A 38 kg crawler drives through slimy round sewers on four wheels. This part is the tread of one wheel. Datum: wheel axis and the wheel's middle plane.

- Sits on a steel hoop, 214 mm inside, 222 mm outside and 16 mm wide, held by four Ø12 mm spokes.
- Rolls on a diameter of 280 mm, which sets the ground clearance.
- In the smallest pipe the wall rises outward at 27 degrees under the wheel.
- Drive torque up to 22 N m for a short time; weight up to 373 N.
- A gear case stands 53 mm inboard of the middle plane.
- The same part fits left and right wheels.
- Sewage and grit, -10 to 50 °C.
- 600 a year.

On a wall that slopes at 27 degrees a flat tread would ride on its edge, so the grip has to reach outward. Eighteen lugs stand on a band 38 mm wide. Each is a short rib along the tread, crossed by a paddle that reaches 31 mm to one side and 16 mm to the other. The long ends alternate, so one tyre serves both sides, and even with their vent stubs they stay at least 12 mm clear of the gear case.

The tyre is moulded straight onto the wheel. The band runs from radius 96 to 122 mm and encloses the hoop with 11 mm of rubber inside and out, so 22 N m can't turn it even if the bond fails at one place: the spokes pass through it.

The paddles taper from 10 to 5 mm. The stubs of the mould's vents stay on their long ends.

EPDM stands water and weather. It swells in mineral oil, so the tyres need washing after an oily pipe.

The model, in CadQuery:

```python
"""Tyre."""

import cadquery as cq

WHEEL_D = 280
BAND_INSIDE_R, BAND_R, BAND_W, BAND_EDGE = 96, 122, 38, 9
LUGS = 18
RIB_TOP, RIB_FOOT = (22, 9), (30, 15)  # length and width of a lug's rib
PADDLE_TOP, PADDLE_FOOT = 5, 10
PADDLE_LONG, PADDLE_SHORT, PADDLE_FOOT_R, PADDLE_TOP_R = 31, 16, 106, 137
WHISKER_D, WHISKER_L, WHISKER_R = 3, 10, 134
HOOP_R, HOOP_T, HOOP_W = 107, 4, 16
SPOKE_D, SPOKE_FOOT_R, SPOKE_L = 12, 13.5, 93.3
SPOKE_ANGLES = (45, 135, 225, 315)


def make_spoke():
    return cq.Workplane("YZ", origin=(SPOKE_FOOT_R, 0, 0)).circle(SPOKE_D / 2).extrude(SPOKE_L)


def make_hoop():
    return cq.Workplane("XY").circle(HOOP_R + HOOP_T).circle(HOOP_R).extrude(HOOP_W / 2, both=True)


def tyre_lug(s):
    """A rib along the tread, crossed by a paddle whose long end, on side s, carries the stub of a mould vent."""
    rib = (
        cq.Workplane("YZ", origin=(BAND_R - 3, 0, 0))
        .rect(*RIB_FOOT)
        .workplane(offset=WHEEL_D / 2 - (BAND_R - 3))
        .rect(*RIB_TOP)
        .loft(ruled=True)
        .intersect(cq.Workplane("XY").cylinder(BAND_W, WHEEL_D / 2))
    )
    middle = (PADDLE_LONG - PADDLE_SHORT) / 2
    paddle = (
        cq.Workplane("YZ", origin=(PADDLE_FOOT_R, 0, s * (middle - 4)))
        .rect(PADDLE_FOOT, PADDLE_LONG + PADDLE_SHORT)
        .workplane(offset=PADDLE_TOP_R - PADDLE_FOOT_R)
        .center(0, s * 4)
        .rect(PADDLE_TOP, PADDLE_LONG + PADDLE_SHORT)
        .loft(ruled=True)
    )
    whisker = cq.Solid.makeCone(
        WHISKER_D / 2,
        WHISKER_D / 3,
        WHISKER_L + 1,
        cq.Vector(WHISKER_R, 0, s * (PADDLE_LONG - 1)),
        cq.Vector(0, 0, s),
    )
    return rib.union(paddle).union(cq.Workplane(obj=whisker))


def tyre_skin():
    band = (
        cq.Sketch()
        .push([((BAND_INSIDE_R + BAND_R) / 2, 0)])
        .rect(BAND_R - BAND_INSIDE_R, BAND_W)
        .reset()
        .vertices()
        .fillet(BAND_EDGE)
    )
    tyre = cq.Workplane("XZ").placeSketch(band).revolve(360, (0, 0, 0), (0, 1, 0))
    for s, start in ((-1, 0), (1, 360 / LUGS)):
        lug = tyre_lug(s)
        for i in range(LUGS // 2):
            tyre = tyre.union(lug.rotate((0, 0, 0), (0, 0, 1), start + i * 720 / LUGS))
    return tyre


tyre = tyre_skin().cut(make_hoop())
for angle in SPOKE_ANGLES:
    tyre = tyre.cut(make_spoke().rotate((0, 0, 0), (0, 0, 1), angle))

result = tyre
```
